An elbow on a robot's arm is locked by squeezing a 4 mm aluminium cheek, which turns with the forearm. You are designing the inner half of that squeeze.

All sizes are from the elbow's axis. A 12 mm shaft runs through on that axis, and its shoulder can be placed to suit you. An M6 screw, fixed to the upper arm, comes through the cheek's slot 27 mm ahead and must find its thread in your part. Nobody can hold a spanner inside, so the part mustn't turn with the screw.

The forearm's block has a flat rear face 38 mm ahead of the axis. It swings 20 degrees each way round your part and must not touch it. The screw is tightened to 6 N m, about 5 kN, and each lock has to hold 20 N m. We use 120 a year.

This part is a nut and a friction face in one. I laser-cut it from 6 mm mild steel, which gives the M6 thread a full diameter of length for 5 kN. The plate is zinc-plated and left bare of paint, so the grip doesn't settle.

A 12.4 mm hole fits over the elbow's shaft. It keeps the plate from turning with the screw and holds the thread at 27 mm. With two friction faces there, 2 x 0.15 x 5 kN x 27 mm = 40 N m, twice what is asked.

The plate is 49 x 30 mm and reaches 35 mm ahead of the axis. Square corners would lie 38.1 mm out and just touch the block's face near the end of its swing. With 8 mm radii the furthest point is at 35.9 mm, which leaves 2 mm.

The part in FreeCAD (millimetres):

```python
"""Lock plate. The nut of an elbow's lock: its screw squeezes a cheek between it and a steel pad on the cheek's outer side. All clamped faces are bare of paint.
Origin on the elbow's axis; ahead is -x."""

import FreeCAD as App
import Part
from FreeCAD import Vector

ELBOW_D = 12
LOCK_R = 27
LOCK_T = 6


def punch(plate, points, d):
    """Round holes through the plate."""
    for x, y in points:
        plate = plate.cut(Part.makeCylinder(d / 2, LOCK_T + 2, Vector(x, y, -1)))
    return plate


plate = Part.makeBox(LOCK_R + 22, 30, LOCK_T, Vector(-LOCK_R - 8, -15, 0))
corners = [e for e in plate.Edges if abs(e.CenterOfMass.z - LOCK_T / 2) < 0.01]
plate = plate.makeFillet(8, corners)
plate = punch(plate, [(0, 0)], ELBOW_D + 0.4)
plate = punch(plate, [(-LOCK_R, 0)], 6)

result = plate
Part.show(result)
```
